This piece joins a steering reducer to the leg that carries a robot's driven wheel, and turns with it. Datum: the steering axis and the reducer's output face, which looks down.

- Reducer: 54 mm face with a 29 mm recess 1 mm deep, and twelve M3 threads, 4.5 mm deep, on a 40 mm circle. Its fixed body, 64 mm across, ends 1 mm above datum. Its hollow input, 24 mm across, turns in the middle and ends 1 mm below datum.
- Leg: a vertical face 40 mm from the axis. M6 clearance holes at ±24 mm, 7 and 19 mm below datum; 6 mm pin holes at ±13 mm, 13 mm below.
- A cable tube with a 15 mm foot stands on the axis. Its shoulder is 2 mm and its end 9.5 mm below datum. A 6 mm cable leaves it and enters the leg 18.5 mm below datum.
- Steering ends at ±100°. The fixed housing has a groove for this, 6.6 mm wide at 43.5 mm radius, from 2.5 to 8 mm above datum.
- The tyre's top is 43.5 mm below datum.
- Loads: 254 N sideways at the floor, 297 mm below; 363 N upward on the axis; 34 N m against the stops.
- Outdoors, 400 a year.

Two faces at right angles must stay true under a side skid, so I mill the knuckle from 6061 plate in one piece, 25.5 mm thick without its stop, and powder coat it. That leaves 18 mm over the tyre.

The skid gives about 76 N m at the reducer. Shared by twelve M3 screws on the 40 mm circle, the worst one sees about 630 N. They sit in counterbores from below, over an 8 mm floor, and a 0.8 mm high pilot centres the piece.

At the leg the screw rows are only 12 mm apart, so the skid pulls roughly 2 kN on each screw of one row. The M6 threads are therefore 17 mm deep. Two pressed pins set the leg's position.

A 12 mm wide groove underneath leads the cable from the tube to the leg. The stop is a 6 mm lug, rooted in a 20 mm wide block. At 34 N m it takes 780 N, which bends it to about 60 MPa.

The model, in build123d:

```python
"""Knuckle. Z is the height over the floor, on the steering axis: the datum face lies at z = 297.5. The leg's face is at y = -40."""

import math
from build123d import *

PITCH = {2: 0.4, 3: 0.5, 4: 0.7, 5: 0.8, 6: 1, 8: 1.25, 10: 1.5}  # ISO metric coarse
CLEAR = {2: 2.4, 3: 3.4, 4: 4.5, 5: 5.5, 6: 6.6, 8: 9}  # ISO 273 medium
COUNTER = {3: 6.5, 4: 8, 5: 10, 6: 11, 8: 15}  # counterbores for ISO 4762 heads
DRIVE_PIN_D = 6
DRIVE_PIN_L = 12
LEAD_IN = 0.5  # chamfer on seats and shaft ends
SLIP = 0.04
DRILL_POINT = 0.3  # of the diameter, at 118 degrees
CENTRE = [(0, 0)]


def polar(r, angle):
    return r * math.cos(math.radians(angle)), r * math.sin(math.radians(angle))


def ring(pcd, count, start=0):
    return [polar(pcd / 2, start + 360 * k / count) for k in range(count)]


def grid(xs, ys):
    return [(x, y) for x in xs for y in ys]


def both(v):
    return -v, v


def shifted(spots, by):
    return [(x + by[0], y + by[1]) for x, y in spots]


STEER_SEAT = 317.5
STOP_LUG_R = 43.5
STOP_LUG_W = 6
STOP_LUG_TOP = 305
STEER_REDUCER = dict(od=84, ft=7, pcd=74, m=3, body=64, depth=28.5, out=20, length=56.5, bore=19, shaft=24, face=54, face_pcd=40, face_holes=12, face_m=3, face_thread=4.5, end=32, end_pcd=25.5)
REDUCER_HOLES = 12
STEER_OUT = STEER_SEAT - STEER_REDUCER["out"]
TUBE_FOOT_D = 15
TUBE_LOW = 288
TUBE_SHOULDER = 295.5
KNUCKLE_W, KNUCKLE_LOW, KNUCKLE_FLOOR, KNUCKLE_GROOVE = 68, 272, 8, 12
LEG_BOLTS, LEG_DOWELS = grid(both(24), (278.5, 290.5)), grid(both(13), (284.5,))
LEG_OUT = -40
PLANES = {"z": Plane.XY, "y": Plane.XZ, "x": Plane.YZ}  # spots are (x, y), (x, z) and (y, z)
WAYS = {"x": Vector(1, 0, 0), "y": Vector(0, 1, 0), "z": Vector(0, 0, 1)}


def point(spot, level, axis="z"):
    return PLANES[axis].from_local_coords(spot) + WAYS[axis] * level


def polygon(points, r=0):
    with BuildSketch(mode=Mode.PRIVATE) as sketch:
        with BuildLine():
            FilletPolyline(*points, radius=r, close=True) if r else Polyline(*points, close=True)
        make_face()
    return sketch.sketch


def rect(x0, y0, x1, y1, r=0):
    return polygon([(x0, y0), (x1, y0), (x1, y1), (x0, y1)], r)


def discs(spots, d):
    with BuildSketch(mode=Mode.PRIVATE) as sketch:
        with Locations(*spots):
            Circle(d / 2)
    return sketch.sketch


def hull(*circles):
    """The outline round circles (spot, radius), given counter-clockwise."""
    pairs = list(zip(circles, [*circles[1:], circles[0]]))
    normals = [math.degrees(math.atan2(q[1] - p[1], q[0] - p[0]) - math.acos((r - s) / math.dist(p, q))) for (p, r), (q, s) in pairs]
    on = lambda centre, r, angle: shifted([polar(r, angle)], centre)[0]
    with BuildSketch(mode=Mode.PRIVATE) as sketch:
        with BuildLine():
            for k, ((p, r), (q, s)) in enumerate(pairs):
                a, b = normals[k - 1], normals[k]
                ThreePointArc(on(p, r, a), on(p, r, a + (b - a) % 360 / 2), on(p, r, b))
                Line(on(p, r, b), on(q, s, b))
        make_face()
    return sketch.sketch


def slot(p, q, w):
    return hull((p, w / 2), (q, w / 2))


def blended(r, *shapes, hollow=False):
    """The shapes as one, with the radius that a cutter leaves in the corners between them."""
    with BuildSketch(mode=Mode.PRIVATE) as sketch:
        for shape in shapes:
            add(shape)
        face = sketch.face()
        inside = lambda v: sum(face.is_inside(Vector(v) + Vector(polar(0.2, a + 1))) for a in range(0, 360, 10))
        fillet([v for v in sketch.vertices() if (inside(v) < 17 if hollow else inside(v) > 19)], r)
    return sketch.sketch


def laid(shape, level, axis="z"):
    return Pos(WAYS[axis] * level) * (PLANES[axis].location * shape)


def pad(shape, a, b, axis="z", mode=Mode.ADD):
    """Extrudes a sketch from level a to level b."""
    return extrude(laid(shape, a, axis), amount=b - a, dir=WAYS[axis], mode=mode)


def pocket(shape, a, b, axis="z"):
    pad(shape, a, b, axis, Mode.SUBTRACT)


def boss(spots, d, a, b, axis="z"):
    pad(discs(spots, d), a, b, axis)


def bore(spots, d, a, b, axis="z"):
    pocket(discs(spots, d), a, b, axis)


def seat(spots, d, a, b, axis="z"):
    """A fitting bore with a lead-in at level a."""
    bore(spots, d, a, b, axis)
    add([Solid.make_cone(d / 2 + LEAD_IN, d / 2, LEAD_IN, Plane(point(s, a, axis), z_dir=WAYS[axis] * math.copysign(1, b - a))) for s in spots], mode=Mode.SUBTRACT)


def tapped(spots, m, a, b, axis="z", blind=True):
    """A thread from level a to level b; a blind one is drilled deeper for the tap's lead."""
    bore(spots, m, a, b, axis)
    if blind:
        bore(spots, round(m - PITCH[m], 1), b, b + math.copysign(2 * PITCH[m], b - a), axis)


def reamed(spots, d, a, b, axis="z"):
    """A blind dowel hole from level a to level b, and the drill's point under it."""
    bore(spots, d, a, b, axis)
    add([Solid.make_cone(d / 2, 0, DRILL_POINT * d, Plane(point(s, b, axis), z_dir=WAYS[axis] * math.copysign(1, b - a))) for s in spots], mode=Mode.SUBTRACT)


def counterbored(spots, m, top, bearing, end, axis="z"):
    bore(spots, COUNTER[m], top, bearing, axis)
    bore(spots, CLEAR[m], bearing, end, axis)


r, half = STEER_REDUCER, KNUCKLE_W / 2
with BuildPart() as knuckle:
    pad(hull(((0, 0), half), ((2 - half, LEG_OUT + 2), 2), ((half - 2, LEG_OUT + 2), 2)), KNUCKLE_LOW, STEER_OUT)
    boss(CENTRE, r["shaft"] + 5 - SLIP, STEER_OUT, STEER_OUT + 0.8)  # pilot in the reducer's output
    bore(CENTRE, r["shaft"] + 1, STEER_OUT + 1, TUBE_SHOULDER)
    seat(CENTRE, TUBE_FOOT_D, TUBE_SHOULDER, KNUCKLE_LOW)
    pocket(slot((0, -2), (0, LEG_OUT - 10), KNUCKLE_GROOVE), KNUCKLE_LOW, TUBE_LOW)
    bore(CENTRE, TUBE_FOOT_D + 2, KNUCKLE_LOW, TUBE_LOW)
    pad(blended(3.2, rect(-10, LEG_OUT, 10, -r["body"] / 2 - 1.5, 2), slot((0, LEG_OUT + 3), (0, -STOP_LUG_R), STOP_LUG_W)), STEER_OUT, STOP_LUG_TOP)  # stop lug
    counterbored(ring(r["face_pcd"], REDUCER_HOLES), r["face_m"], KNUCKLE_LOW, STEER_OUT - KNUCKLE_FLOOR, STEER_OUT)
    tapped(LEG_BOLTS, 6, LEG_OUT, LEG_OUT + 17, "y")
    reamed(LEG_DOWELS, DRIVE_PIN_D, LEG_OUT, LEG_OUT + DRIVE_PIN_L / 2 + 1, "y")

result = knuckle.part
```
